- Job: the edge that touches the work and scribes lines on steel and cast iron, and the face that defines a height gauge's zero.
- Datum: the point at x 0, the measuring plane at z 0.
- Shank: offers a flat seat at z 2.5, from x 6 to 10.5 and 9 mm wide, and a shoulder at x 10.5 from z 0.8 to 2.5. Its nose slopes back at 27° from the measuring plane, in line with the point.
- Load: 10 N at the edge, in any direction, with rubbing.
- It must be possible to resharpen it without changing the measuring face.
- Dry or lightly oiled; 3,000 a year.

Rubbing on cast iron and steel calls for something much harder than either, so the tip is tungsten carbide. It is pressed and sintered as one simple outline, with a small land at the edge so that it does not chip in the press, and with about 0.2 mm to spare on the underside and the bevel. Grinding and lapping after brazing take this off and make it sharp and flat, at the 10.5 × 2.5 × 9 mm drawn.

The flat top fits the seat and the rear end meets the shoulder. That leaves 6 mm free ahead of the shank. A 10 N load spread along the edge bends it with 6 MPa where the seat begins. Stress rises toward the thin end, to about 26 MPa at 1 mm from the point, which is still low for carbide.

The 27° bevel continues the shank's nose. Resharpening is done on this bevel only, so the underside, and with it the zero, stays as lapped.

The model, in build123d:

```python
"""Scriber tip."""

from math import radians, tan
from build123d import *

SCRIBER_W = 9
POINT_ANGLE = 27
TIP_L = 10.5
TIP_T = 2.5

with BuildPart() as tip:
    with BuildSketch(Plane.XZ):
        Polygon((0, 0), (TIP_L, 0), (TIP_L, TIP_T), (TIP_T / tan(radians(POINT_ANGLE)), TIP_T), align=None)
    extrude(amount=SCRIBER_W / 2, both=True)

result = tip.part
```
